- Closes the front of a bench instrument's cabinet and carries its controls. 300 a year.
- Datum: bench surface and the cabinet's middle. The opening is 226 wide and runs from 14 to 162 high.
- Behind it stand corner posts, tapped M3 at x ±106, heights 33 and 145. Their faces lie 2 behind the cabinet's front edge, and the panel should end flush with that edge.
- Meter at x 0, height 123: body 45.2 x 26.2, rim 48 x 29.
- Rocker switch at x -76.5, height 54.5: body 21.7 wide x 28.4 high, rim 25 x 31. Catches of meter and rocker spring out 2 behind their rims.
- Potentiometer at x -76.5, height 123: M8 bush, with a locating tab 0.9 x 2.4 lying 11.5 to its right.
- Push button at x 76.5, height 54.5: M16 thread.
- Fingers press with about 5 N. Electrolyte splashes are wiped off with alcohol.

The posts, the flush front and the snap catches all ask for 2 mm, and 5 N of finger force asks for nothing more. A flat blank of DC01 sheet does it. The posts back it, so it needs no folded edges, and laser cutting makes outline and openings in one pass without tooling. Powder coating protects it from splashes.

The outline is 225.2 x 147.2, which leaves 0.4 all round for the coating and for the cabinet's bending errors. Openings are 0.3 larger than the snap-in bodies: 45.5 x 26.5 for the meter and 22 x 28.7 for the rocker. The rims cover them. The potentiometer gets 8.3 and the button 16.2. A 3 mm round hole takes the potentiometer's tab, whose diagonal is 2.6, and keeps the body from turning with the knob. Four 3.6 holes give the M3 screws 0.3 each way to find the posts.

The part in CadQuery (millimetres):

```python
"""Front panel."""

import cadquery as cq

WIDTH = 230
FOOT_H = 12
CABINET_H, SHEET, SHELL_BEND, SEAM = 150, 2, 1, 0.4
FLOOR_Z = FOOT_H + SHEET
POST = 14
POST_X = WIDTH / 2 - SHEET - POST / 2
PANEL_SCREW_ZS, PANEL_HOLE = (33, 145), 3.6
CONTROL_X, UPPER_ROW_Z, LOWER_ROW_Z = 76.5, 123, 54.5
METER_CUTOUT = (45.5, 26.5)
ROCKER_CUTOUT = (22, 28.7)
BUTTON_THREAD = 16
POT_BUSH = 8
POT_TAB = 11.5
BASE_Z = FOOT_H + CABINET_H


def panel_outline():
    """The panel lies inside the cabinet's edge; y is the height above the bench."""
    return (
        cq.Sketch()
        .push([(0, (FLOOR_Z + BASE_Z) / 2)])
        .rect(WIDTH - 2 * SHEET - 2 * SEAM, BASE_Z - FLOOR_Z - 2 * SEAM)
        .reset()
        .vertices()
        .fillet(SHELL_BEND)
        .reset()
        .push([(s * POST_X, z) for s in (-1, 1) for z in PANEL_SCREW_ZS])
        .circle(PANEL_HOLE / 2, mode="s")
        .reset()
    )


cutouts = (
    cq.Workplane("XY")
    .moveTo(-CONTROL_X, UPPER_ROW_Z)
    .circle((POT_BUSH + 0.3) / 2)
    .moveTo(-CONTROL_X + POT_TAB, UPPER_ROW_Z)
    .circle(1.5)  # for the potentiometer's tab
    .moveTo(0, UPPER_ROW_Z)
    .rect(*METER_CUTOUT)
    .moveTo(-CONTROL_X, LOWER_ROW_Z)
    .rect(*ROCKER_CUTOUT)
    .moveTo(CONTROL_X, LOWER_ROW_Z)
    .circle((BUTTON_THREAD + 0.2) / 2)
    .extrude(SHEET)
)

panel = cq.Workplane("XY").placeSketch(panel_outline()).extrude(SHEET).cut(cutouts)

result = panel
```
